Upright reinforcement inside the front edge of a van's sliding door. The body has no pillar here, so this piece must resist a side impact (UN R95, proven by crash test).

- Datum: road under the front axle; x rearward, y outward from the van's middle, z up.
- Door skin, outer face: y 985 at z 751, 949 at z 1,180, 819 at z 1,823, in smooth arcs.
- The door's inner panel follows the same curve about 51 mm further in. The post is fixed to it for good.
- A handle recess, 20 mm deep, pushes the skin inward from z 1,054 to z 1,166.
- Free space along the van: x 1,478 to 1,510. Free height: z 390 to 1,830.
- A horizontal intrusion beam butts against its rear face at z 800.
- The skin must not touch it when the door is slammed.
- 2,000 a year.

The space is shallow, so strength must come from the steel. A 10 mm plate stands on edge, with its depth in the direction of the blow. About 41 mm deep, it has a section modulus of 10 × 41² / 6 = 2,800 mm³. Wear steel of 450 HB yields near 1,200 MPa, which gives 3.4 kN m; S355 would give 1.0 kN m.

The curved outline is laser cut from flat plate, so this hard steel never has to be bent. The inner edge follows the door panel from z 420 to z 1,800 for a continuous weld. The outer edge stays about 9 mm clear of the skin's 0.8 mm sheet, and about 6 mm clear behind the handle recess.

Behind the handle recess the plate steps in and is only about 24 mm deep. There it carries about 1.1 kN m, so this is where it will bend first, and what the crash test must watch. Welding also softens the steel beside the seam.

The model, in CadQuery:

```python
"""Sliding door post, drawn flat: X is the van's y, Y is its z, and Z runs rearward from the van's x 1,490."""

import math
import cadquery as cq


def sin(degrees):
    return math.sin(math.radians(degrees))


def cos(degrees):
    return math.cos(math.radians(degrees))


SKIN = 0.8
BOND = 0.04
SIDE_FOOT, SIDE_LEAN, SIDE_ARCS = (950, 250), -8, [(3600, 0), (2600, 9.5), (9400, 13.5), (135, 90)]


def side_point(lean, depth=0):
    (y, z), start = SIDE_FOOT, SIDE_LEAN
    for radius, end in SIDE_ARCS:
        stop = min(lean, end)
        y, z, start = y + radius * (cos(stop) - cos(start)), z + radius * (sin(stop) - sin(start)), stop
    return y - depth * cos(lean), z - depth * sin(lean)


def side_lean(z, depth=0):
    """The lean of the side where it is this high."""
    low, high = SIDE_LEAN, 90
    for _ in range(50):
        middle = (low + high) / 2
        low, high = (middle, high) if side_point(middle, depth)[1] < z else (low, middle)
    return low


HANDLE_SINK = 20
DOOR_SINK = 50
INNER_TOP = SKIN + BOND
DOOR_POST = 10
POST_DEEP = 10


def box_point(z, depth=INNER_TOP - 0.1, sink=DOOR_SINK):
    """On the outer side of the door's inner panel, or at another depth under the skin."""
    y, z = side_point(side_lean(z, depth), depth)
    return y - sink, z


def make_sliding_door_post():
    """Its outer edge steps in behind the handle's dish."""
    inner = [box_point(z) for z in range(1800, 419, -30)]
    outer = [
        *(box_point(z, POST_DEEP, 0) for z in range(420, 1001, 58)),
        *(box_point(z, POST_DEEP - 4, HANDLE_SINK + 1) for z in (1035, 1110, 1185)),
        *(box_point(z, POST_DEEP, 0) for z in range(1220, 1801, 58)),
    ]
    outline = cq.Workplane("XY").moveTo(*outer[0])
    for point in outer[1:] + inner[:1]:
        outline = outline.lineTo(*point)
    for middle, end in zip(inner[1::2], inner[2::2]):
        outline = outline.threePointArc(middle, end)
    return outline.close().extrude(DOOR_POST)


result = make_sliding_door_post()
```
